In a ring binder, two pairs of plates snap over centre while squeezed edge to edge. This part holds and squeezes them. Origin: middle of its underside, on the binder's spine; x across, y along, z up; mm.

- Plates: 0.8 thick, 89 long, centred at y = ±80. Their outer edges rock about x = ±6.32, z = 1.7, with corners 0.6 from that axis. They spread each side by 0.15 shut and 0.23 level. Thrust: about 130 N shut, 200 N level.
- Plate tabs stop against it at x = 0, z = 5.0, with up to 120 N.
- Eight 2 mm wires, at y = ±40 and ±120, curve round x = ±5.65, z = 2.4 at 2 mm radius and swing 20° outward with the plates. Lengthwise play: 0.25 each way.
- Rivets at y = ±134: 4 mm shank, 6.2 mm rolled end.
- Paper lies above z = 5.4.
- 5,000 snaps, damp hands; 500,000 a year.

Since the plates need a case and a squeeze, one thin arch gives both. It is pressed from HC500LA strip, 0.28 mm thick with a yield of 500 MPa, and nickel plated. The crown is estimated at 480 MPa with the plates level, so fatigue must be tested.

The long edges form grooves of 0.6 mm radius about the rocking axes, which makes the arch 14.4 mm wide. The rims stay flared by 30° until the plates are in, and are then curled 55° under them. The crown's top is at 5.3 mm, below the paper, and its underside at 5.02 mm stops the tabs.

Slots of 5 × 2.5 mm let the wires swing and leave 0.25 mm on each side of them lengthwise. A dimple stiffens the bridge between two slots. At each end the strip sinks to a foot, whose flat floor, 6.4 mm across, takes the rivet's rolled end. Its walls slope at 44°, to ease the stretch in pressing.

CAD program (FreeCAD, mm):

```python
"""Housing. The arch that holds the plates and is their spring. Its rims are drawn curled under; they flare outward by 30 degrees until the plates are in."""

import math
import FreeCAD as App
import Part
from FreeCAD import Vector

PITCH = 80
RING_YS = [k * PITCH for k in (-1.5, -0.5, 0.5, 1.5)]
RIVET_Y = 134
RIVET_D = 4
RIVET_HOLE = RIVET_D + 0.15
LENGTH, WIDTH, CROWN_Z = 278, 14.4, 5.3
WALL, FORM_R = 0.28, 0.45  # strip thin enough to spring without yielding, and the least inside radius
NOSE_Y, NOSE_R = 128.5, 18  # the ends narrow from here, along this arc
FLOOR_R, SCOOP_SLOPE, SCOOP_R = 3.6, 44, 1  # the sunk foot round each rivet
SLOT_X, SLOT_Z, SLOT_LEAN = 4.8, 3.7, 32  # the middle of a slot, which is pierced square to the arch
SLOT_L, SLOT_W = 5, 2.5  # a slot keeps its ring within 0.25 of its place along the spine
DIMPLE_R, DIMPLE_DEPTH = 2, 0.45  # stiffens the bridge between two slots
SEAT_R, SEAT_Z = 0.6, 1.7  # the groove in which a plate rocks
CURL = 55
RIM_L, RIM_Y, RIM_NOTCH = 1.9, 125.5, 1  # a rim's width, where it ends, and its relief
SEAT_X = WIDTH / 2 - WALL - SEAT_R


def housing_form(inset):
    """All that lies under the housing's outer face (inset 0) or inner face (inset WALL), run out past its edges."""
    rise, shoulder = CROWN_Z - SEAT_Z, SEAT_R + WALL
    crown_r = (SEAT_X ** 2 + rise ** 2 - shoulder ** 2) / (2 * (rise - shoulder))
    slope = math.asin(SEAT_X / (crown_r - shoulder))
    bank = math.radians(SCOOP_SLOPE)
    floor_z, floor_r = WALL - inset, FLOOR_R + inset * math.tan(bank / 2)
    end_y = LENGTH / 2 + 1

    seat_r = shoulder - inset
    seat_mid = (math.pi / 2 + slope) / 2
    p1 = Vector(0, NOSE_Y, -SEAT_Z)
    p2 = Vector(WIDTH / 2 - inset, NOSE_Y, -SEAT_Z)
    p3 = Vector(WIDTH / 2 - inset, NOSE_Y, SEAT_Z)
    p4 = Vector(SEAT_X + seat_r * math.sin(seat_mid), NOSE_Y, SEAT_Z + seat_r * math.cos(seat_mid))
    p5 = Vector(SEAT_X + seat_r * math.sin(slope), NOSE_Y, SEAT_Z + seat_r * math.cos(slope))
    p6 = Vector(
        (crown_r - inset) * math.sin(slope / 2),
        NOSE_Y,
        CROWN_Z - crown_r + (crown_r - inset) * math.cos(slope / 2),
    )
    p7 = Vector(0, NOSE_Y, CROWN_Z - inset)
    arch = Part.Face(Part.Wire([
        Part.LineSegment(p1, p2).toShape(),
        Part.LineSegment(p2, p3).toShape(),
        Part.Arc(p3, p4, p5).toShape(),
        Part.Arc(p5, p6, p7).toShape(),
        Part.LineSegment(p7, p1).toShape(),
    ]))

    bend_r = SCOOP_R + inset
    bend = bend_r * math.tan(bank / 2)
    p1 = Vector(0, RIVET_Y, floor_z)
    p2 = Vector(floor_r - bend, RIVET_Y, floor_z)
    p3 = Vector(
        floor_r - bend + bend_r * math.sin(bank / 2),
        RIVET_Y,
        floor_z + bend_r * (1 - math.cos(bank / 2)),
    )
    p4 = Vector(floor_r + bend * math.cos(bank), RIVET_Y, floor_z + bend * math.sin(bank))
    p5 = Vector(floor_r + CROWN_Z / math.tan(bank), RIVET_Y, floor_z + CROWN_Z)
    p6 = Vector(0, RIVET_Y, floor_z + CROWN_Z)
    bowl = Part.Face(Part.Wire([
        Part.LineSegment(p1, p2).toShape(),
        Part.Arc(p2, p3, p4).toShape(),
        Part.LineSegment(p4, p5).toShape(),
        Part.LineSegment(p5, p6).toShape(),
        Part.LineSegment(p6, p1).toShape(),
    ]))
    scoop = bowl.revolve(Vector(0, RIVET_Y, 0), Vector(0, 0, -1), 90)
    scoop = scoop.fuse(bowl.extrude(Vector(0, WIDTH, 0))).removeSplitter()

    form = arch.extrude(Vector(0, -NOSE_Y, 0))
    nose_x = WIDTH / 2 - NOSE_R
    form = form.fuse(arch.revolve(Vector(nose_x, NOSE_Y, 0), Vector(0, 0, 1), 60)).removeSplitter()
    form = form.common(
        Part.makeBox(WIDTH, end_y, 4 * CROWN_Z, Vector(0, 0, -2 * CROWN_Z))
    ).cut(scoop).removeSplitter()

    # the ridge between arch and scoop ends in a short arc at the foot of the nose
    ridge = [
        e for e in form.Edges
        if not isinstance(e.Curve, Part.Line)
        and (not isinstance(e.Curve, Part.Circle) or e.CenterOfMass.y > LENGTH / 2)
    ]
    form = form.makeFillet(FORM_R + WALL - inset, ridge)
    for normal in (Vector(1, 0, 0), Vector(0, 1, 0)):
        form = form.fuse(form.mirror(Vector(0, 0, 0), normal)).removeSplitter()

    dimples = [
        Part.makeSphere(
            DIMPLE_R + inset, Vector(0, y, CROWN_Z - DIMPLE_DEPTH + DIMPLE_R), Vector(1, 0, 0)
        )
        for y in RING_YS
    ]
    form = form.cut(dimples)
    dimple_edges = [e for f in form.Faces if isinstance(f.Surface, Part.Sphere) for e in f.Edges]
    return form.makeFillet(FORM_R + WALL - inset, dimple_edges)


slot_r = SLOT_W / 2
slot_x = SLOT_L / 2 - slot_r
slot = Part.Face(Part.Wire([
    Part.LineSegment(Vector(-slot_x, -slot_r, -SLOT_W), Vector(slot_x, -slot_r, -SLOT_W)).toShape(),
    Part.Arc(
        Vector(slot_x, -slot_r, -SLOT_W),
        Vector(slot_x + slot_r, 0, -SLOT_W),
        Vector(slot_x, slot_r, -SLOT_W),
    ).toShape(),
    Part.LineSegment(Vector(slot_x, slot_r, -SLOT_W), Vector(-slot_x, slot_r, -SLOT_W)).toShape(),
    Part.Arc(
        Vector(-slot_x, slot_r, -SLOT_W),
        Vector(-slot_x - slot_r, 0, -SLOT_W),
        Vector(-slot_x, -slot_r, -SLOT_W),
    ).toShape(),
])).extrude(Vector(0, 0, 2 * SLOT_W))
slots = [
    slot.rotated(Vector(0, 0, 0), Vector(0, 1, 0), side * SLOT_LEAN).translated(
        Vector(side * SLOT_X, y, SLOT_Z)
    )
    for side in (-1, 1)
    for y in RING_YS
]

rivet_holes = [
    Part.makeCylinder(RIVET_HOLE / 2, CROWN_Z, Vector(0, y, 0)) for y in (-RIVET_Y, RIVET_Y)
]
reliefs = [
    Part.makeBox(
        4 * WALL, 2 * (RIM_Y + RIM_NOTCH), SEAT_Z, Vector(x - 2 * WALL, -RIM_Y - RIM_NOTCH, 0)
    )
    for x in (-WIDTH / 2, WIDTH / 2)
]


def rim_point(radius, angle, run=0):
    """A point of the rim's section: round the seat by angle, then straight on by run."""
    return Vector(
        SEAT_X + radius * math.cos(angle) - run * math.sin(angle),
        -RIM_Y,
        SEAT_Z - radius * math.sin(angle) - run * math.cos(angle),
    )


curl = math.radians(CURL)
rim_run = RIM_L - (SEAT_R + WALL / 2) * curl
outer = [rim_point(SEAT_R + WALL, a) for a in (0, curl / 2, curl)]
inner = [rim_point(SEAT_R, a) for a in (curl, curl / 2, 0)]
outer_end = rim_point(SEAT_R + WALL, curl, rim_run)
inner_end = rim_point(SEAT_R, curl, rim_run)
rim = Part.Face(Part.Wire([
    Part.Arc(*outer).toShape(),
    Part.LineSegment(outer[2], outer_end).toShape(),
    Part.LineSegment(outer_end, inner_end).toShape(),
    Part.LineSegment(inner_end, inner[0]).toShape(),
    Part.Arc(*inner).toShape(),
    Part.LineSegment(inner[2], outer[0]).toShape(),
])).extrude(Vector(0, 2 * RIM_Y, 0))
rims = [rim, rim.mirror(Vector(0, 0, 0), Vector(1, 0, 0))]

housing = (
    housing_form(0)
    .cut(housing_form(WALL))
    .cut(slots)
    .cut(rivet_holes)
    .cut(reliefs)
    .fuse(rims)
    .common(Part.makeBox(2 * WIDTH, LENGTH, 2 * CROWN_Z, Vector(-WIDTH, -LENGTH / 2, 0)))
    .removeSplitter()
)

result = housing
Part.show(result)
```
